- Datum: centre of a water bath, 654 × 158 mm inside; x right, y rear.
- The part closes the bath against evaporation at 37 °C and holds four glass beakers upright. It lifts off by hand for cleaning, once beakers, heater and pump are out.
- It rests on a ledge 4 mm wide that runs round all four walls, in a rebate 662 × 166 mm and 3 mm deep.
- Beakers: 105 mm across, at x = −270, −135, 0 and 135, y = 0, lowered from above. Their rims flare to 113 mm, and the spouts begin 10 mm above the ledge.
- A heater and pump hang into the water between x = 220 and 322, y = −30 and 50. Their base is 25 mm above the ledge.
- Operators want to see the water.
- 40 a year.

To see the water and lift the lid by hand, I take one flat sheet of clear cast acrylic, 5 mm thick. A laser cuts it and leaves the edges clear, so nothing needs polishing.

The outline is 661 × 165 mm: 0.5 mm of play all round in the rebate, and 3.5 mm still resting on the ledge. The corners have a 10 mm radius. At 5 mm the top stands 2 mm above the walls and 5 mm below the spouts.

The beaker holes are 108 mm. Blown glass can stray by 2 mm, and a beaker of 107 mm won't go into a hole of 106.5 mm; at 108 mm it has 0.5 mm all round. A beaker true to size has 1.5 mm, and one of 103 mm has 2.5 mm, still close enough to keep it upright. Between holes 27 mm of sheet remain, and 6.5 mm between the first hole and the left-hand end.

The opening for heater and pump is 112 × 98 mm with rounded corners, centred at x = 269, y = 10. The price is a strip only 5.5 mm wide at the right-hand end. Most of it rests on the ledge in use, but the cover should not be lifted by it.

The part in CadQuery (millimetres):

```python
"""Bath cover."""

import cadquery as cq

PITCH = 135  # beaker to beaker
STATION_X = [(k - 2) * PITCH for k in range(4)]
BASKET_Y = 102  # y of the bath's middle, as OPENING counts it
BATH_L, BATH_W, BATH_WALL = 670, 174, 8
COVER_T = 5
REBATE_W = 4
COVER_PLAY = 0.5
COVER_R = 10
INNER_L, INNER_W = BATH_L - 2 * BATH_WALL, BATH_W - 2 * BATH_WALL
BEAKER_HOLE = 108  # blown glass of 105 can reach 107
OPENING = (269, 112, 112, 98)  # for heater and pump: middle, with BASKET_Y added to its y, and size


opening = (
    cq.Workplane("XY")
    .box(*OPENING[2:], COVER_T, centered=(True, True, False))
    .edges("|Z")
    .fillet(10)
    .translate((OPENING[0], OPENING[1] - BASKET_Y, 0))
)

cover = (
    cq.Workplane("XY")
    .box(
        INNER_L + 2 * (REBATE_W - COVER_PLAY),
        INNER_W + 2 * (REBATE_W - COVER_PLAY),
        COVER_T,
        centered=(True, True, False),
    )
    .edges("|Z")
    .fillet(COVER_R)
    .faces(">Z")
    .workplane(origin=(0, 0, COVER_T))
    .pushPoints([(x, 0) for x in STATION_X])
    .hole(BEAKER_HOLE)
    .cut(opening)
)

result = cover
```
